A chain drive on the side of a mixer bucket needs a wall round it. A flat 3 mm face, cut to your outline, gets welded on your outer edge.

Distances out are from the drive wall. The chain starts 77 mm out. It reaches 217 mm round the rotor's axis and 66 mm round the motor's, which is 600 mm away and can move to 620 mm and 8 mm aside. The outermost bolt head is 169.5 mm out. Near the motor, an 8 mm plate lies on the wall, and its four M12 bolts end 27.5 mm out. Seen from outside, one of them stands 600 mm along the line of centres and 107 mm to its clockwise side, right under your band.

You screw to two strips, 400 mm long, standing on the wall. Their outer faces lie 227 mm from the rotor's axis and close in at 12.3 degrees to the line of centres. Each has three M8 threads, 160 mm apart and 32 mm out, the middle one 235 mm along from the foot of the perpendicular. Leave 25 mm open next to the wall for a grease gun, at the nipple, which points 119 degrees clockwise from the line to the motor, seen from outside. Slurry that leaks past the shaft's seals drops from a 10 mm hole, 25 mm out, and must get out of the guard. Straight down is 159 degrees clockwise from the same line.

Knocks, mud and water. 300 a year.

The outline follows the chain: a 230 mm radius round the rotor's axis, a 100 mm radius at the motor's end centred 610 mm away, and straight flanks that lie on the strips. That leaves 10 mm round the large wheel and about 18 mm round the small one with the motor at the end of its travel.

The band is 3 mm S235, which rolls and welds easily. It is laser cut flat with its holes and notches, rolled at both ends and closed by one weld.

It runs from 5 to 172 mm out, which clears the last bolt head by 2.5 mm and keeps fingers from the running chain. An edge 29 mm out would pass the grease gun and the motor's bolts without a notch, but fingers would get in under it, and the chain starts only 48 mm further out.

The motor's plate lies under the band from 560 mm along the line of centres on one side and from 567 mm on the clockwise side. From 551 and 561 mm on, the edge steps out to 13 mm, 5 mm clear of the plate. Two of the plate's bolts get notches up to 32.5 mm out, 5 mm past their ends. The one under the band has 32 mm of width. The other, 694 mm along and 71 mm to the clockwise side, has 24 mm, because a corner of its nut can touch the band. The gaps left round them are about 10 mm at most, and the chain is 44 mm away.

The grease gun gets one opening at the nipple, 25 mm high and 40 mm wide. Fingers fit through that too, so it needs a screwed cover, and the guard mustn't go out without it. The cover is asked of the guard face's designer as a piece of its own: 3 mm S235, 90 mm long and 35 mm high, rolled to a 230 mm inner radius, with two 7 mm holes 64 mm apart and 15 mm from the edge by the wall. Two M6x12 screws hold it, in nuts welded inside the band behind its two 7 mm holes.

Slurry from the drain hole lands in the band and runs to its lowest point, where a row of five 10 mm holes, 25 mm out and 20 mm apart, lets it out. A fingertip reaches about 20 mm through such a hole, and the chain is 47 mm away.

The holes at the strips are 11 mm for M8 screws, because a rolled and welded loop won't come out exact.

The part in FreeCAD (millimetres):

```python
"""Guard band."""

from math import asin, cos, degrees, radians, sin

import FreeCAD as App
import Part
from FreeCAD import Vector

GUARD_R, GUARD_TOP_R, GUARD_SPAN, GUARD_T, GUARD_FROM, GUARD_TO = 230, 100, 610, 3, 5, 172
STRIP_AT, SCREW_PITCH, SCREW_AT, SCREW_HOLE = 235, 160, 32, 11
PLATE_FROM, PLATE_EDGE = (551, 561), 13  # the edge steps out over the motor's plate
BOLTS, BOLT_EDGE = ((600, -107, -78, 32), (694, -71, -40, 24)), 32.5  # each bolt's place, its notch's direction and width
GUN_ANGLE, GUN_W, GUN_TO = -119, 40, 30  # the grease gun's opening
COVER_SCREW, COVER_Z, COVER_HOLE = 32, 20, 7  # M6 nuts are welded inside
DRAIN_ANGLE, DRAIN_PITCH, DRAIN_Z, DRAIN_HOLE = -159, 20, 25, 10
GUARD_TAPER = degrees(asin((GUARD_R - GUARD_TOP_R) / GUARD_SPAN))
STRIP_SCREWS = [k * SCREW_PITCH for k in (-1, 0, 1)]

ORIGIN, X, Z = Vector(0, 0, 0), Vector(1, 0, 0), Vector(0, 0, 1)


def teardrop(inset=0):
    big, small, turn = GUARD_R - inset, GUARD_TOP_R - inset, radians(90 - GUARD_TAPER)
    a = Vector(big * cos(turn), big * sin(turn), GUARD_FROM)
    b = Vector(big * cos(turn), -big * sin(turn), GUARD_FROM)
    c = Vector(GUARD_SPAN + small * cos(turn), -small * sin(turn), GUARD_FROM)
    d = Vector(GUARD_SPAN + small * cos(turn), small * sin(turn), GUARD_FROM)
    outline = Part.Wire([
        Part.Arc(a, Vector(-big, 0, GUARD_FROM), b).toShape(),
        Part.LineSegment(b, c).toShape(),
        Part.Arc(c, Vector(GUARD_SPAN + small, 0, GUARD_FROM), d).toShape(),
        Part.LineSegment(d, a).toShape(),
    ])
    return Part.Face(outline).extrude(Vector(0, 0, GUARD_TO - GUARD_FROM))


def wall_hole(diameter, y, z):
    start = Vector(GUARD_R - 2 * GUARD_T, y, z)
    return Part.makeCylinder(diameter / 2, 3 * GUARD_T, start, X)


band = teardrop().cut(teardrop(GUARD_T))

for way in (1, -1):
    turn = way * (90 - GUARD_TAPER)
    for x in STRIP_SCREWS:
        hole = wall_hole(SCREW_HOLE, x - way * STRIP_AT, SCREW_AT)
        band = band.cut(hole.rotated(ORIGIN, Z, turn))

# Room for the motor's plate and bolts
near, far = PLATE_FROM
corners = [(near, 0), (near, 200), (800, 200), (800, -200), (far, -200), (far, 0), (near, 0)]
plate = Part.Face(Part.makePolygon([Vector(x, y, 0) for x, y in corners]))
band = band.cut(plate.extrude(Vector(0, 0, PLATE_EDGE)))
for x, y, angle, width in BOLTS:
    notch = Part.makeBox(50, width, BOLT_EDGE, Vector(-25, -width / 2, 0))
    band = band.cut(notch.rotated(ORIGIN, Z, angle).translated(Vector(x, y, 0)))

# The grease gun's opening, its cover's screw holes and the drain holes
gun = Part.makeBox(3 * GUARD_T, GUN_W, GUN_TO, Vector(GUARD_R - 2 * GUARD_T, -GUN_W / 2, 0))
band = band.cut(gun.rotated(ORIGIN, Z, GUN_ANGLE))
round_holes = [(GUN_ANGLE, way * COVER_SCREW, COVER_Z, COVER_HOLE) for way in (-1, 1)]
round_holes += [(DRAIN_ANGLE, k * DRAIN_PITCH, DRAIN_Z, DRAIN_HOLE) for k in range(-2, 3)]
for angle, along, z, diameter in round_holes:
    hole = wall_hole(diameter, 0, z)
    band = band.cut(hole.rotated(ORIGIN, Z, angle + degrees(along / GUARD_R)))

result = band
Part.show(result)
```
